Inside a prosthetic hand, small floating pulleys share one cable's pull among the digits. This part is the pulley's frame. Its datum is the axle of a sheave 8 mm across and 3.6 mm wide, with X toward the fingers. A 0.8 mm cord comes from the front, passes behind the sheave and leaves forward again, its centre 3.2 mm to each side; some cords slant inward. A second pin, 6.5 mm behind the axle, takes the pull of up to 200 N. Both pins are 2.5 mm steel dowels that must stay fixed in the part; their ends slide in slotted plates 6 mm apart. A slack cord must not slip off the sheave. With four in each hand, 200 are needed a year.

A strip folded to a U gives two cheeks and a joining nose in one piece, with no rivets. At 200 a year, laser cutting 5052 sheet needs no die, and this alloy bends without cracking. The cheeks reach 14.7 mm back from the front of the nose, too far for a press-brake punch to make the second bend, so the strip is folded round a steel bar 3.9 mm thick, its edges rounded to 0.8 mm.

The sheet is 0.8 mm thick and the cheeks stand 3.9 mm apart. The sheave has 0.15 mm at each side, and the 5.5 mm outside width leaves 0.25 mm to each plate. Beside the tail hole the two cheeks keep 2 x 0.8 x 2.73 = 4.37 mm², so 200 N gives 46 MPa against a yield near 190.

The nose is only 3 mm wide, which leaves 1.3 mm to a cord that runs straight forward, and so some room for one that slants inward. The cheeks have a radius of 4.2 mm, 0.2 mm more than the sheave, and so keep a slack cord in. Both holes are reamed in line to 2.47 mm after folding, to grip the 2.5 mm pins.

CAD program (CadQuery, mm):

```python
"""Block strap."""

import cadquery as cq

dowel_press = 0.03  # of a pin in metal
strap_t, strap_gap, strap_r, strap_neck, strap_nose = 0.8, 3.9, 4.2, 3, 4.8  # the cheeks overlap the sheave, so a slack cord stays on
tail = 6.5
tail_r = 2.6
block_pin_d = 2.5


def cheeks():
    """Both cheeks of a block, up to where their bend starts."""
    half = strap_gap / 2 + strap_t
    body = cq.Workplane("XY").circle(strap_r).extrude(half, both=True)
    body = body.union(
        cq.Workplane("XY").center(-tail / 2, 0).slot2D(tail + 2 * tail_r, 2 * tail_r).extrude(half, both=True)
    )
    body = body.edges("|Z").edges(cq.selectors.BoxSelector((-strap_r, -strap_r, -1), (-1, strap_r, 1))).fillet(2)
    nose = cq.Workplane("XY").box(5, 20, 20, centered=(False, True, True)).translate((strap_nose - strap_t, 0, 0))
    return body.cut(nose).cut(cq.Workplane("XY").box(30, 30, strap_gap))


# the neck, bent round the nose from cheek to cheek
neck = (
    cq.Workplane("XY")
    .box(strap_nose + strap_t, strap_neck, strap_gap + 2 * strap_t, centered=(False, True, True))
    .edges("|Y and >X")
    .fillet(2 * strap_t)
)
neck_gap = (
    cq.Workplane("XY")
    .box(strap_nose, 2 * strap_neck, strap_gap, centered=(False, True, True))
    .edges("|Y and >X")
    .fillet(strap_t)
)

pins = (
    cq.Workplane("XY")
    .pushPoints([(0, 0), (-tail, 0)])
    .circle((block_pin_d - dowel_press) / 2)
    .extrude(10, both=True)
)

result = cheeks().union(neck.cut(neck_gap)).cut(pins)
```
